Back half of a hand-held remote, holding its cells; 200,000 a year, often dropped. Millimetres from the remote's centre, heights from its back.

- Front shell: seam z 17, 100 wide, y about 31 to −33. Its 4.0 bosses end at z 16, at (±14.5, 22.4) and (±38, −18), for 1.7 x 6 screws from behind.
- Cells: three AAA along x, pitch 10.8, the middle one at y 1.5, z 6.6. Contact plates, 0.4 thick, stand with their backs at x ±24.9; their barbs are 1.1 across, at z 5.1 to 8.1. The single plus and minus plates have solder tags, 2 wide, that rise to z 14.3 at (24.9, −9.3) and (−24.9, 12.3).
- Door: 51.4 x 34.4 x 1.2, centred at (0, 1.5), flush. Two 5 wide hooks at x ±14 catch behind its lower edge; a 13 wide, 2.6 thick tongue carries a 1.7 x 7 screw at (0, 21).
- Shoulder buttons: 8 high about the seam, on 1.8 pins at (±20.6, 26.9) that end at z 11.4.
- Top tab: band 36.2 wide, from z 13.
- Circuit board: legs hang to z 14, screw heads to z 13.6, two of them over the bay at (±12.5, 13.5), and the cells' plug to z 9.4 at (37.5, −0.5).

The cells take most of the depth, so the back is built round their bay: 50 x 33 mm inside, with walls of 1.6 to 1.7 mm and a 1.2 mm roof. The roof's top is at z 13.2, 0.8 mm below the board's legs and 0.4 mm below its screw heads. Slots at both ends take the contact plates, which hold by their barbs. The slots are 0.9 mm wide at the roof, and the draft opens them to 0.98 to 1.04 mm at the barbs, so the 1.1 mm barbs bite by 0.06 to 0.12 mm. Slots 1.0 mm wide at the roof would be 1.08 to 1.14 mm there, for a bite of 0.02 mm at most.

The door lies in a rebate 1.2 mm deep. Gaps in the bay's wall take its hooks, and a boss takes its screw. A hollow beside the tongue lets a fingernail under the edge. The tongue's pocket ends at y 24.1. If the back ended at y 24.5, the lip at the pocket's tip would be only 0.4 mm thick at its edge, too thin for a remote that is often dropped. So the back's outline runs out to y 25.3 there, which makes the lip 1.2 mm thick at its edge and about 1.7 mm at the pocket's floor. The room inside follows the outline. Set in by only 0.5 mm at its floor, it would leave the wall's foot beside the tip under 0.9 mm thick. Set in by 0.9 mm, it leaves 1.2 mm there, and makes the foot up to 0.4 mm thicker all round.

Short screws must reach the front shell from a back 17 mm away, so their heads sit in deep wells at z 14.5. That leaves 4.5 mm of thread in the front bosses. Each well's end also locates a boss by 1 mm.

Two posts hold the ends of the shoulder buttons' pins over 1.4 mm, so a push cannot bend them aside.

ABS, injection moulded with 1.5 mm outer walls. Bay and wells open to the back, in the mould's pull.

The part in build123d (millimetres):

```python
"""Rear shell."""

import functools
import math
from build123d import *

DRAFT = 1.0
PAD_WALL, PAD_SEAM_Z, PAD_FACE_Z = 1.5, 17.0, 27.5
PAD_OUTLINE = [  # one half, from the top: (x, y) at the seam, on the face, and on the back
    ((0, 26.5), (0, 22.5), (0, 25.3)), ((9, 27.2), (9, 23), (9, 25.5)), ((18, 29.3), (18, 24.5), (18, 26)), ((27, 31.2), (26.5, 26), (26, 26.5)),
    ((35, 28.8), (33, 24), (32.5, 24)), ((40.5, 23), (37.5, 19), (36.5, 19)), ((45, 12), (40.5, 10), (39.5, 10)), ((48.6, -2.5), (41.5, -1), (42, -2)),
    ((50, -15), (41.5, -10), (43.5, -13)), ((48.6, -26.5), (40, -17), (43, -21.5)), ((45.5, -31.5), (38, -19.8), (41, -25.3)),
    ((41, -33), (35.5, -21), (38.5, -26.3)), ((35, -31.8), (31.5, -21.3), (34.5, -25.8)), ((27.5, -28), (25.5, -20.5), (28, -23.5)),
    ((20, -24.2), (19, -19.6), (20, -21)), ((10.5, -22.3), (10, -19), (10.5, -19.9)), ((0, -22), (0, -18.9), (0, -19.7))]
PAD_PILOT_D = 1.4
PAD_HOLE_D = 1.9
PAD_HEAD_SEAT_D = 3.6
PAD_BOSS_D = 4.0
SHELL_SCREWS = [(side * x, y) for x, y in ((14.5, 22.4), (38, -18)) for side in (1, -1)]
SHELL_SCREW_Z, SPIGOT_H = 14.5, 1.0
SHOULDER_ARC, SHOULDER_H = [(18.5, 29.5), (27, 31.3), (36, 28.2)], 8.0
SHOULDER_HINGE = (20.6, 26.9)
SHOULDER_PIN_D = 1.8
SHOULDER_HINGES = [(side * SHOULDER_HINGE[0], SHOULDER_HINGE[1]) for side in (1, -1)]
SHOULDER_BOSS_D = 3.8
BAND_W = 36.2
BAND_Z = 13.0
BAND_END_Z = 21.2
BAND_TOP_Z = 24.3
BAND_BACK_Y = 24.0
AAA_PITCH = 10.8
AAA_Z = 6.6
BAY_L, BAY_W, BAY_Y, BAY_TOP_Z, BAY_WALL, BAY_ROOF = 50.0, 33.0, 1.5, 12.0, 1.8, 1.2
DOOR_T, DOOR_LAP, DOOR_TAB_X, DOOR_TAB_W, DOOR_SCREW_Y, DOOR_LUG_D, DOOR_LUG_H = 1.2, 0.7, 14.0, 5.0, 21.0, 5.8, 2.6
DOOR_LUG_W = 13.0
DOOR_SCREW_L = 7
NAIL_X, NAIL_W, NAIL_L, NAIL_DEPTH = 21.0, 6.5, 2.8, 2.0
CONTACT_SLOT = 0.9  # at the roof; the draft opens it to 0.98 to 1.04 at the barbs
CONTACT_W = 9.6


def lean(height, angle=DRAFT):
    return height * math.tan(math.radians(angle))


def turned(points, start=0, end=360):
    """A ring or sector about z, from its section as (r, z) corners."""
    with BuildPart() as ring:
        with BuildSketch(Plane.XZ.rotated((0, 0, start))):
            Polygon(*points, align=None)
        revolve(axis=Axis.Z, revolution_arc=end - start)
    return ring.part


def block(x0, x1, y0, y1, z0, z1, draft=0):
    """A box with these sides at z0, which narrows by the draft toward z1."""
    grow = 2 * lean(abs(z1 - z0), -draft) if draft < 0 else 0
    wide, narrow = (z1, z0) if draft < 0 else (z0, z1)
    with BuildPart() as box:
        with BuildSketch(Plane.XY.offset(wide) if narrow > wide else Plane((0, 0, wide), (1, 0, 0), (0, 0, -1))):
            with Locations(((x0 + x1) / 2, math.copysign(1, narrow - wide) * (y0 + y1) / 2)):
                Rectangle(abs(x1 - x0) + grow, abs(y1 - y0) + grow)
        extrude(amount=abs(z1 - z0), taper=abs(draft))
    return box.part


def post(d, z0, z1, draft=DRAFT):
    """A round post or core pin, d across at z0, which narrows by the draft toward z1."""
    return turned([(0, z0), (d / 2, z0), (d / 2 - lean(abs(z1 - z0), draft), z1), (0, z1)])


def pad_ring(column, inset):
    """One of the remote's outlines, mirrored to a whole ring and moved inward by inset."""
    half = [Vector(*row[column]) for row in PAD_OUTLINE]
    ring = half + [Vector(-p.X, p.Y) for p in half[-2:0:-1]]
    ways = [((b - p).normalized() + (p - a).normalized()).normalized() for a, p, b in zip(ring[-1:] + ring, ring, ring[1:] + ring[:1])]
    return [p + Vector(way.Y, -way.X) * inset for p, way in zip(ring, ways)]


@functools.cache
def pillow(front, inset=0.0):
    """The solid body of the front or rear shell, or the room that lies inset within it."""
    seam, flat = pad_ring(0, inset), pad_ring(1, inset / 3) if front else pad_ring(2, 0.6 * inset)  # the rear wall keeps a firm foot
    depth = PAD_FACE_Z - inset - PAD_SEAM_Z if front else inset - PAD_SEAM_Z
    last = math.radians(78)
    with BuildPart() as body:
        for turn in (last * n / 5 for n in range(6)):
            rise = math.sin(turn) / math.sin(last)
            share = 0.1 * rise + 0.9 * (1 - math.cos(turn)) / (1 - math.cos(last))
            with BuildSketch(Plane.XY.offset(PAD_SEAM_Z + depth * rise)):
                with BuildLine():
                    add(Edge.make_spline([a + (b - a) * share for a, b in zip(seam, flat)], periodic=True, parameters=list(range(len(seam) + 1))))
                make_face()
        loft()
    return body.part


def shoulder_arc():
    """Centre, radius, and first and last angle of a shoulder button's face."""
    arc = Edge.make_three_point_arc(*SHOULDER_ARC)
    ends = [Vector(*p) - arc.arc_center for p in (SHOULDER_ARC[2], SHOULDER_ARC[0])]
    return arc.arc_center, arc.radius, *[math.degrees(math.atan2(p.Y, p.X)) for p in ends]


def shoulder_place(side):
    return Pos(0, 0, PAD_SEAM_Z) * Rot(0, 0 if side > 0 else 180, 0)


def band_window(grow=0.0):
    """The arched stretch of the top edge that the tab's band fills."""
    half, end = BAND_W / 2 + grow, BAND_W / 2 + grow - 0.1
    with BuildPart() as window:
        with BuildSketch(Plane.XZ.offset(2 - BAND_BACK_Y)):
            with BuildLine():
                arch = ThreePointArc((end, BAND_END_Z + grow), (0, BAND_TOP_Z + grow), (-end, BAND_END_Z + grow))
                Polyline(arch @ 1, (-half, PAD_SEAM_Z), (-end, BAND_Z - grow), (end, BAND_Z - grow), (half, PAD_SEAM_Z), arch @ 0)
            make_face()
        extrude(amount=10, dir=(0, 1, 0))
    return window.part


def edge_windows():
    """Openings in the top edge for the shoulder buttons and the band between them, half in each shell."""
    centre, r, first, last = shoulder_arc()
    h = SHOULDER_H / 2 + 0.2
    with BuildPart() as windows:
        for side in (1, -1):
            with Locations(shoulder_place(side) * Pos(centre)):
                add(turned([(r - 3.2, -h), (r + 2, -h), (r + 2, h), (r - 3.2, h)], first - 0.8, last + 0.8))
            with Locations(shoulder_place(side) * Pos(*SHOULDER_HINGE)):
                add(post(4.6, -h, h, 0))
        add(band_window(0.15))
        add(block(-SHOULDER_HINGE[0], SHOULDER_HINGE[0], BAND_BACK_Y + 1, BAND_BACK_Y + 8, PAD_SEAM_Z - h, PAD_SEAM_Z + h))
    return windows.part


def door_outline(grow=0.0):
    with BuildSketch() as outline:
        with Locations((0, BAY_Y)):
            RectangleRounded(BAY_L + 2 * (DOOR_LAP + grow), BAY_W + 2 * (DOOR_LAP + grow), 1 + grow)
    return outline.sketch


def door_lug(grow, z0, z1):
    """The wide tongue that carries the door's screw."""
    r, half, root = DOOR_LUG_D / 2 + grow, DOOR_LUG_W / 2 + grow, BAY_Y + BAY_W / 2 - 1
    apex = DOOR_SCREW_Y + r * math.sqrt(2)
    with BuildPart() as lug:
        with BuildSketch(Plane.XY.offset(z0)) as plan:
            Polygon((half, root), (half, apex - half), (0, apex), (-half, apex - half), (-half, root), align=None)
            fillet(plan.vertices().sort_by(Axis.Y)[-1], r)
        extrude(amount=z1 - z0, taper=DRAFT)
    return lug.part


def nail_notch(grow, z0):
    """The hollow in which a nail gets under the door's edge."""
    edge = BAY_Y + BAY_W / 2
    return block(NAIL_X - NAIL_W / 2 - grow, NAIL_X + NAIL_W / 2 + grow, edge - 0.3, edge + NAIL_L + grow, z0, NAIL_DEPTH + grow, DRAFT)


def bay_room():
    return block(-BAY_L / 2, BAY_L / 2, BAY_Y - BAY_W / 2, BAY_Y + BAY_W / 2, BAY_TOP_Z, -1, -0.6)


def door_tab_gaps():
    """Gaps in the bay's wall that take the door's tabs."""
    near, half = BAY_Y - BAY_W / 2, DOOR_TAB_W / 2 + 0.2
    with BuildPart() as gaps:
        with GridLocations(2 * DOOR_TAB_X, 0, 2, 1):
            add(block(-half, half, near - BAY_WALL - 0.3, near + 0.3, PAD_WALL, BAY_TOP_Z + BAY_ROOF + 1, -0.6))
            add(block(-half, half, near - DOOR_LAP - 0.15, near + 0.3, DOOR_T, PAD_WALL))
    return gaps.part


def edge_posts():
    """Sockets for the shoulder buttons' pins, and webs from the upper screw bosses to the wall."""
    top, r = PAD_SEAM_Z - SHOULDER_H / 2 - 0.2, SHOULDER_PIN_D / 2
    with BuildPart() as posts:
        with Locations(*SHOULDER_HINGES):
            add(post(SHOULDER_BOSS_D, top, 0, -0.6))
        with Locations(*SHELL_SCREWS[:2]):
            add(block(-0.6, 0.6, 2.4, 8, 0, top - 0.2, 0.55))
        add(pillow(False, PAD_WALL / 2), mode=Mode.INTERSECT)
        with Locations(*SHOULDER_HINGES):
            add(turned([(0, top), (r + 0.4, top), (r, top - 0.4), (r - 0.04, top - 4), (0, top - 4)]), mode=Mode.SUBTRACT)
    return posts.part


near, roof = BAY_Y - BAY_W / 2, BAY_TOP_Z + BAY_ROOF
with BuildPart() as shell:
    add(pillow(False))
    add(pillow(False, PAD_WALL), mode=Mode.SUBTRACT)
    add(edge_windows(), mode=Mode.SUBTRACT)
    add(block(-BAY_L / 2 - BAY_WALL, BAY_L / 2 + BAY_WALL, near - BAY_WALL, near + BAY_W + BAY_WALL, DOOR_T - 0.2, roof, DRAFT))
    with Locations(*SHELL_SCREWS):
        add(post(PAD_HEAD_SEAT_D + 2.8, 1, PAD_SEAM_Z, 0.6))
    add(door_lug(1.1, PAD_WALL - 0.1, DOOR_LUG_H + 1.1))
    add(nail_notch(1.2, 1))
    with Locations((0, DOOR_SCREW_Y)):
        add(post(PAD_BOSS_D, DOOR_LUG_H, DOOR_LUG_H + DOOR_SCREW_L + 0.8))
    add(edge_posts())
    add(bay_room(), mode=Mode.SUBTRACT)
    extrude(door_outline(0.15), amount=DOOR_T, mode=Mode.SUBTRACT)
    add(door_lug(0.2, -0.1, DOOR_LUG_H), mode=Mode.SUBTRACT)
    add(nail_notch(0, -0.1), mode=Mode.SUBTRACT)
    with Locations((0, DOOR_SCREW_Y)):
        add(post(PAD_PILOT_D, DOOR_LUG_H - 0.1, DOOR_LUG_H + DOOR_SCREW_L - 0.3, 0.55), mode=Mode.SUBTRACT)
    with Locations(*SHELL_SCREWS):
        add(post(PAD_HEAD_SEAT_D, SHELL_SCREW_Z, -0.1, -0.6), mode=Mode.SUBTRACT)
        add(post(PAD_HOLE_D, SHELL_SCREW_Z - 1, PAD_SEAM_Z, 0), mode=Mode.SUBTRACT)
        add(post(PAD_BOSS_D + 0.15, PAD_SEAM_Z - SPIGOT_H, PAD_SEAM_Z + 0.1, -5), mode=Mode.SUBTRACT)
    with Locations((0, BAY_Y)):
        with PolarLocations(0, 2):  # slots for the contacts, and a way for each end contact's tag
            x = BAY_L / 2 - CONTACT_SLOT
            for y0, y1 in ((-BAY_W / 2 - 0.3, 1.5 - BAY_W / 2), (-AAA_PITCH / 2 - 1.6, 1.6 - AAA_PITCH / 2), (BAY_W / 2 - 1.5, BAY_W / 2 + 0.3)):
                add(block(x - 1.1, x, y0, y1, BAY_TOP_Z, AAA_Z - 3, 0.6))
            side = AAA_PITCH + CONTACT_W / 2 + 0.05
            for y0, y1 in ((-AAA_PITCH / 2 - 0.5, 0.5 - AAA_PITCH / 2), (side, BAY_W / 2 + 0.4), (-BAY_W / 2 - 0.4, -side)):
                add(block(x - 0.5, BAY_L / 2 + 0.3, y0, y1, BAY_TOP_Z, AAA_Z - 2.9, 0.6))
            add(block(x, BAY_L / 2, -AAA_PITCH - 1.3, 1.3 - AAA_PITCH, BAY_TOP_Z - 0.1, roof + 1), mode=Mode.SUBTRACT)
    add(door_tab_gaps(), mode=Mode.SUBTRACT)

result = shell.part
```
